On the sloping front of a laboratory dispenser, the bezel frames a touch display and covers the edge of its opening, 135.6 x 67.6 mm in a 4 mm wall. Measured from the wall's outer face, the display's body, 119.6 x 55.6 mm, reaches from 2.5 mm in front to 4 mm behind, its glass, 111.6 x 46.6 mm, stands 1.1 mm further forward, and a flat retainer plate, 147 x 60 mm, must land on the bezel 6 mm behind, where it squeezes 3 mm foam strips to 2 mm against both wall and display. Four 2.2 x 6.5 mm tapping screws hold this 2 mm plate, through holes centred about the display, 127.4 mm apart along it and 48 mm across. Fingers press the glass with up to 5 N, the front is wiped with 70% ethanol, and the 300 pieces a year get no money for a mould.

With 300 a year and no mould, the bezel is milled from black ABS, back first. Whether ABS stands years of wiping with ethanol is still to be tested.

A flange of 141 x 77 mm hides the opening's edge, overlapping it by 2.7 mm at the ends and 4.7 mm above and below. It is 4 mm thick, so the glass lies 0.4 mm below its face, out of the way of knocks. The window, 112 x 47 mm, leaves 0.2 mm around the glass. Behind it, a 120 x 56 mm pocket takes the display's body and leaves a 1.5 mm lip to hold it in.

The part that passes through the wall is 6 mm deep. It ends 2 mm behind the 4 mm wall, which sets the squeeze of the foam however hard the retainer is tightened. Four 1.7 mm pilot holes enter from behind, in end walls 7.5 mm wide, so no screw hole opens to the wet front.

CAD program (FreeCAD, mm):

```python
"""Bezel."""

import FreeCAD as App
import Part
from FreeCAD import Vector

pilot_d = 1.7  # for 2.2 tapping screws
wall = 4
bezel, spigot, window, panel = (141, 77), (135, 67), (112, 47), (120, 56)
bezel_t, bezel_lip, sheet_t = 4, 1.5, 2
retainer_z = -wall - 2
bezel_screws = [Vector(x, y, retainer_z - sheet_t) for x in (-63.7, 63.7) for y in (-24, 24)]


def slab(size, z, r):
    """A box centred on the z axis between two limits in z, its upright edges rounded."""
    box = Part.makeBox(size[0], size[1], z[1] - z[0], Vector(-size[0] / 2, -size[1] / 2, z[0]))
    return box.makeFillet(r, [e for e in box.Edges if e.BoundBox.ZLength > 0.1])


frame = slab(bezel, (0, bezel_t), 4)
frame = frame.makeChamfer(0.5, [e for e in frame.Edges if e.CenterOfMass.z > bezel_t - 0.01])
frame = frame.fuse(slab(spigot, (retainer_z, 0), 4)).removeSplitter()
frame = frame.cut(slab(window, (0, bezel_t), 1.6))
frame = frame.cut(slab(panel, (retainer_z, bezel_t - bezel_lip), 3.2))
frame = frame.cut([Part.makeCylinder(pilot_d / 2, 7.5, p) for p in bezel_screws])

result = frame.removeSplitter()
Part.show(result)
```
